A valve stem 12.5 mm in diameter turns and slides 17.5 mm through a seal that must hold cold water at 10.3 bar, up to 40 °C. The seal sits in a 17.5 mm bore with a flat floor. A gland ring with 0.1 mm clearance a side presses on it from above and, as first tightened, leaves a space 6 mm tall; it can follow down another 2 mm to take up wear. Drag should stay low, because the user turns the stem by hand. It is slid on over the stem's threaded and square upper end, and 20,000 are needed each year.

The stem needs a seal that grips lightly at first and can be tightened later. Nitrile rubber suits cold water and is compression moulded into a solid ring.

The gap between stem and bore is 2.5 mm. The ring is 2.9 mm wide, 0.2 mm over on each side, so it is squeezed by 14 per cent before the gland adds anything. It stands 6.7 mm tall and is pressed to 6 mm.

Rubber hardly changes volume, so the ring needs somewhere to go. Bevels at both ends, 1 mm across and 2.4 mm along, bring its section to 14.6 mm² in a space of 15 mm². The gland can then close to its first position without locking solid. The bevels also help the ring over the stem and into the bore, and leave a sealing band 1.9 mm tall, which spreads as the gland closes. The mould parts at the upper edge of the bands.

The part in CadQuery (millimetres):

```python
"""Packing. A ring with bevelled ends, as moulded: the gland squeezes it out to fill the box."""

import cadquery as cq

BOX_D = 17.5
STEM_D = 12.5
PACKING_H, PACKING_SQUEEZE, PACKING_GRIP, PACKING_BEVEL = 6, 0.7, 0.2, (1, 2.4)

inner, outer, height = STEM_D / 2 - PACKING_GRIP, BOX_D / 2 + PACKING_GRIP, PACKING_H + PACKING_SQUEEZE
across, along = PACKING_BEVEL

result = (
    cq.Workplane("XZ")
    .polyline([
        (inner + across, 0), (outer - across, 0), (outer, along), (outer, height - along),
        (outer - across, height), (inner + across, height), (inner, height - along), (inner, along),
    ])
    .close()
    .revolve(360, (0, 0, 0), (0, 1, 0))
)
```
